A robot vacuum's battery cell lies in an open plastic cradle and must not rattle. One type of part, used twice, should hold it down and push it endways.
- Cell: 33 g, 18.6 to 19 mm in diameter, 68 to 70.5 mm long, depending on the supplier.
- Above the cell, a flat face of about 17 x 9 mm leaves a gap of 2.8 mm over the thinnest cell and 2.4 mm over the thickest.
- At one end, an upright stop about 8 mm wide and 20 mm high leaves 3.8 mm with the shortest cell and 1.3 mm with the longest.
- It must stay in place while the housing is turned over and closed.
- Warmth from charging; no oil, no water.
- 400,000 pieces a year, two per robot.

The end gap varies from 1.3 to 3.8 mm, far more than a moulded spring of this size would take up gently. Soft foam does it, and also damps the rattle.

The thickness follows from the widest gap: 4 mm is still squeezed by 0.2 mm with the shortest cell. With the longest it is squeezed by 2.7 mm, about two thirds, which needs an open, soft grade. Over the cell the same 4 mm is squeezed by 1.2 to 1.6 mm, so one thickness serves both places.

In plan it is 16 x 8 mm. That fits the face above the cell when laid flat and the narrow stop when stood upright. The corners are rounded by 1 mm, so that they do not lift and peel.

The foam comes as self-adhesive sheet and is cut on a steel-rule die, which costs little even for two pieces per robot. The adhesive holds each pad in place until the housing is closed.

CAD program (CadQuery, mm):

```python
"""Cell pad."""

import cadquery as cq

PAD_L = 16
PAD_W = 8
PAD_T = 4

pad = (
    cq.Workplane("XY")
    .rect(PAD_L, PAD_W)
    .extrude(PAD_T)
    .edges("|Z")
    .fillet(1)
)

result = pad
```
